- Shaft of a servo motor, up to 9000 rpm.
- Datum: the motor's mounting face, z = 0, z to the rear.
- Driven side: plain end 19 k6, z = -40 to 0, with an M6 centre hole 16 deep. A pulley hub may rest against a shoulder at z = 0.
- Front bearing, bore 20: z = 5.5 to 19.5.
- Rotor core with a balance ring at each end, bore 25: z = 24 to 92, all fitted from the rear.
- Rear bearing, bore 15: z = 104 to 115, held by a DIN 471 ring 15 × 1.
- Resolver rotor, bore 12: z = 121 to 137, clamped by an M10 × 0.75 nut 8.4 high.
- A fixed cap stands at z = 148.5.
- Loads: 400 N across at z = -20; 10.5 Nm peak.
- 20,000 a year.

Bending is mild: 400 N × 32.5 mm at the front bearing gives 17 MPa on 20 mm. Plain C45 is enough, and the fitted parts decide the diameters. I turn the shaft from bar at both ends and grind the running seats between centres, so they share one axis.

- A 28 mm collar from z = 19.5 to 24 stops the bearing on one side and the front balance ring on the other.
- The core's seat is 25.04 mm and knurled. It grips the core for the peak torque without a key.
- From there the diameter falls to 20, 15, 12 and 10 mm, so each part slides freely to its seat.
- The rear bearing sits against a shoulder at z = 104. The ring's groove, 1.1 wide and 14.3 across, begins at 115.
- The thread starts at z = 136.5, behind a 1.5 mm relief and still inside the resolver rotor, so the nut clamps before it runs out. The shaft ends at 147.
- The 19 mm end has a 1 mm chamfer.

CAD program (OpenSCAD, mm):

```openscad
// Shaft.

$fn = 96;
eps = 0.01;

END_D = 19.01;                  // 19 k6
END_L = 40;
// DIN 332 centre holes
CENTRE_THREAD = 6;
CENTRE_DEPTH = 16;
CENTRE_RIM = 9;
REAR_CENTRE_RIM = 4;
LEAD_IN = 0.5;
PITCH = 1;                      // M6
ROWS = 3;
ROW_L = 20;
CORE_Z0 = 28;
CORE_Z1 = CORE_Z0 + ROWS * ROW_L;
CORE_BORE = 25;
PRESS = 0.04;
RING_T = 4;
COLLAR_D = 28;
SHANK_D = 20;
FRONT_BEARING = [20, 47, 14];   // 6204-2RS, pressed onto the shaft; its outer ring slides in the motor's housing
FRONT_BEARING_Z = 5.5;
REAR_BEARING = [15, 35, 11];    // 6202-2RZ, locates the shaft
REAR_BEARING_Z = 104;
FRONT_BEARING_Z1 = FRONT_BEARING_Z + FRONT_BEARING[2];
REAR_BEARING_Z1 = REAR_BEARING_Z + REAR_BEARING[2];
SEAT_FIT = 0.01;                // k5, over the bearings' bores
SHAFT_GROOVE = [14.3, 1.1];
RESOLVER_L = 16;
RESOLVER_Z = 121;
RESOLVER_BORE = 12;
RESOLVER_Z1 = RESOLVER_Z + RESOLVER_L;
NUT_THREAD = 10;
SHAFT_Z1 = 147;
RELIEF_Z = RESOLVER_Z1 - 2;
RELIEF_W = 1.5;
RELIEF_D = 8.8;

function tap_drill_depth(pitch, depth) = depth + 1.5 * pitch + 0.1;

// Half section of a blind thread from y = 0 down, with the tap drill's run-on and point.
module tapped_hole(d, pitch, depth, point = 140) {
    r = (d - pitch) / 2;
    drilled = tap_drill_depth(pitch, depth);
    polygon([
        [0, eps], [d / 2, eps], [d / 2, -depth], [r, -depth],
        [r, -drilled], [0, -drilled - r * tan(90 - point / 2)]
    ]);
}

// Half section of a 60 degree centre from y = 0 down.
module centre(rim) {
    polygon([[0, eps], [rim / 2, eps], [rim / 2, 0], [0, -rim / 2 / tan(30)]]);
}

// Half section of a groove from z up, d across its floor.
module groove(z, w, d) {
    translate([d / 2, z]) square([10 - d / 2, w]);
}

// (radius, z) from the drive end to the resolver's thread. The seat of the core and the balance rings is knurled.
module shaft_profile() {
    end = END_D / 2;
    front = (FRONT_BEARING[0] + SEAT_FIT) / 2;
    collar = COLLAR_D / 2;
    core_r = (CORE_BORE + PRESS) / 2;
    neck = SHANK_D / 2;
    rear = (REAR_BEARING[0] + SEAT_FIT) / 2;
    seat = RESOLVER_BORE / 2 - 0.01;
    thread = NUT_THREAD / 2;
    c = LEAD_IN;
    ring_z = CORE_Z0 - RING_T;
    core_z = CORE_Z1 + RING_T + 1.5;
    seat_z = RELIEF_Z;

    polygon([
        [0, -END_L],
        [end - 1, -END_L], [end, 1 - END_L], [end, 0],
        [front - 0.15, 0], [front, 0.5], [front, FRONT_BEARING_Z1],
        [collar - 1, FRONT_BEARING_Z1], [collar, FRONT_BEARING_Z1 + 1], [collar, ring_z],
        [core_r, ring_z], [core_r, core_z - 1], [core_r - 0.4, core_z],
        [neck, core_z], [neck, REAR_BEARING_Z],
        [rear, REAR_BEARING_Z], [rear, RESOLVER_Z - c], [rear - 0.3, RESOLVER_Z],
        [seat, RESOLVER_Z], [seat, seat_z - c], [seat - c, seat_z],
        [thread, seat_z], [thread, SHAFT_Z1 - 0.7], [thread - 0.7, SHAFT_Z1],
        [0, SHAFT_Z1]
    ]);
}

rotate_extrude()
difference() {
    shaft_profile();

    // retaining ring's groove and thread relief
    groove(REAR_BEARING_Z1, SHAFT_GROOVE[1], SHAFT_GROOVE[0]);
    groove(RELIEF_Z, RELIEF_W, RELIEF_D);

    // centre holes
    translate([0, -END_L]) mirror([0, 1]) {
        tapped_hole(CENTRE_THREAD, PITCH, CENTRE_DEPTH);
        centre(CENTRE_RIM);
    }
    translate([0, SHAFT_Z1]) centre(REAR_CENTRE_RIM);
}
```
